A propeller motor's bell hangs on this shaft, which turns in two small bearings and must come out again when they wear.

Heights z from the motor's foot, propeller upward:
- Bearings with 2 mm bores at z = 0 to 2.5 and 10.32 to 12.82.
- The bell's cap has a 2.00 mm hole from z = 13.9 to 19.3, then 1.8 mm to a flat floor at z = 20. The joint is permanent and must carry 5 N of pull.
- A 0.3 mm shim and a DIN 6799 clip of size 1.5, 0.4 mm thick, hold the shaft under the lower bearing.
- The shaft's length decides how far an O-ring under the cap is squeezed: 0.22 mm, so it has to be repeatable.
- 40,000 rpm; damp air.
- 2,000 a year.

Bearing seats at 40,000 rpm want a hard, true surface that doesn't rust: 420 stainless, turned from drawn wire, hardened, then ground.

The shaft is 2 mm through both bearings, a push fit, so it slides out once the clip is off. From z = 13.9 it grows to 2.02 mm and is pressed into the cap over about 4.5 mm. A taper leads it in, and a 1.6 mm nose reaches the hole's floor at z = 20.

That floor sets the length. Thrust pulls the shaft up until the lower wall of the clip's groove, at z = -0.7, presses clip and shim against the bearing. The one dimension to hold is therefore nose to lower groove wall, 20.7 mm. The groove is 0.5 mm wide for the 0.4 mm clip, and 1.5 mm in diameter. 5 N there is about 3 MPa. The shaft runs on 0.7 mm below it, as a shoulder for the clip.

The part in build123d (millimetres):

```python
"""Shaft. Its head is oversize, for the press fit in the cap. From the nose to the groove's lower wall it sets the O-ring's squeeze."""

from build123d import *

CAP_UNDER = 13.9
SHIM_T = 0.3
SHAFT_D, SHAFT_HEAD_D, SHAFT_END, SHAFT_TOP, CLIP_D, CLIP_T, GROOVE_W = 2, 2.02, -1.4, 19, 1.5, 0.4, 0.5
GROOVE_Z = -SHIM_T - CLIP_T
CHAMFER = 0.3
THIN_CHAMFER = 0.2
PILOT_TO = SHAFT_TOP + 1
SHAFT_NOSE_D = 1.6  # the nose stops on the hole's flat floor


def turned(points):
    """The half section of a round piece, from r, z points."""
    with BuildSketch(Plane.XZ) as section:
        Polygon(*points, align=None)
    return section.sketch


r, head, nose = SHAFT_D / 2, SHAFT_HEAD_D / 2, SHAFT_NOSE_D / 2
with BuildPart() as shaft:
    revolve(turned([(0, SHAFT_END), (r - THIN_CHAMFER, SHAFT_END), (r, SHAFT_END + THIN_CHAMFER), (r, GROOVE_Z), (CLIP_D / 2, GROOVE_Z),
                    (CLIP_D / 2, GROOVE_Z + GROOVE_W), (r, GROOVE_Z + GROOVE_W), (r, CAP_UNDER), (head, CAP_UNDER), (head, SHAFT_TOP - 2 * CHAMFER),
                    (nose, SHAFT_TOP), (nose, PILOT_TO), (0, PILOT_TO)]), Axis.Z)

result = shaft.part
```
